- Carries a glass code disc and a ring magnet on the tail of a motor shaft, at up to 4,500 rpm.
- Datum: the end of the tail; distances run rearward.
- Tail: 7.99 mm, ground, from −9 to 0 mm, with a larger step ahead of it and a 60° centre, 4 mm wide, in its end.
- Disc: 32 mm outside, 12.2 mm bore, 1 mm thick. Its rear face must end 0.25 mm short of a fixed glass at 2.3 mm.
- Magnet: 16 mm outside, 12 mm bore, 1 mm thick, bonded behind the disc.
- Stack-up of the neighbours may shift the glass by 0.6 mm either way, so the gap is set at assembly. A tool can reach in from behind through an 8 mm hole on the axis, and from the side at −2.5 mm in two directions 90° apart.
- 30,000 a year.

The disc must run true and its height must be adjustable. So the hub slides on the tail and is locked once the gap is right.

It is turned from aluminium 6061-T6 bar, and the disc's seat is turned true to the 8 mm bore. The body is 16 mm across and 9 mm long up to the seat, followed by a 12 mm pilot, 2 mm high, for disc and magnet. The disc has 0.2 mm play on the pilot, so its tracks can be centred to the bore before bonding.

The bore's floor lies 0.6 mm beyond the tail's end, which gives the travel. Through the floor goes an M4 thread. A jack screw from behind bears in the tail's centre and lifts the hub until the disc meets a 0.25 mm feeler; it comes out afterwards.

Two M3 set screws at 90° then lock the hub. The wall is 4 mm thick there, enough for a screw 4 mm long. Both push the bore against the same side of the tail.

The part in CadQuery (millimetres):

```python
"""Encoder hub. z runs rearward from its front end, which lies 7.95 mm ahead of the tail's end.

TAIL_END and the names in _AT are distances behind the motor's mounting face, which lies 132.5 mm ahead of the tail's end.
"""

import cadquery as cq

ENCODER_AT = 126
EDGE = 0.3
TAIL_D = 8
TAIL_END = 132.5
ENCODER_H = 11.5
ENCODER_BOARD_AT = ENCODER_AT + ENCODER_H
SENSOR_H = 1.7
GRATING_T = 1
OPTICAL_GAP = 0.25
CODE_T = 1
TURN_MAGNET_T = 1
CODE_AT = ENCODER_BOARD_AT - SENSOR_H - GRATING_T - OPTICAL_GAP - CODE_T
CODE_HUB_D, CODE_PILOT_D, CODE_SEAT, HUB_TRAVEL = 16, 12, 9, 0.6  # the hub slides either way by its travel to set the optical gap
CODE_HUB_AT, CODE_HUB_L = CODE_AT - CODE_SEAT, CODE_SEAT + CODE_T + TURN_MAGNET_T
SET_SCREW_D, SET_SCREW_AT, SET_SCREW_ANGLES = 3, 130, (45, 135)
JACK_THREAD = 4  # an M4 screw lifts the hub until the disc meets a feeler strip, and comes out once the set screws are tight


def code_hub_outline():
    """Outside and inside of the hub as radius and z."""
    hub, pilot, bore, floor, c = CODE_HUB_D / 2, CODE_PILOT_D / 2, TAIL_D / 2, TAIL_END + HUB_TRAVEL - CODE_HUB_AT, EDGE
    outside = [(hub - c, 0), (hub, c), (hub, CODE_SEAT), (pilot, CODE_SEAT), (pilot, CODE_HUB_L - c), (pilot - c, CODE_HUB_L)]
    inside = [(JACK_THREAD / 2, CODE_HUB_L), (JACK_THREAD / 2, floor), (bore, floor), (bore, c), (bore + c, 0)]
    return outside, inside


outside, inside = code_hub_outline()
hub = cq.Workplane("XZ").polyline(outside + inside).close().revolve(360, (0, 0, 0), (0, 1, 0))

set_screw = (
    cq.Workplane("YZ", origin=(CODE_HUB_D / 2, 0, SET_SCREW_AT - CODE_HUB_AT))
    .circle(SET_SCREW_D / 2)
    .extrude(-(CODE_HUB_D / 2 - 3))
)
for angle in SET_SCREW_ANGLES:
    hub = hub.cut(set_screw.rotate((0, 0, 0), (0, 0, 1), angle))

result = hub
```
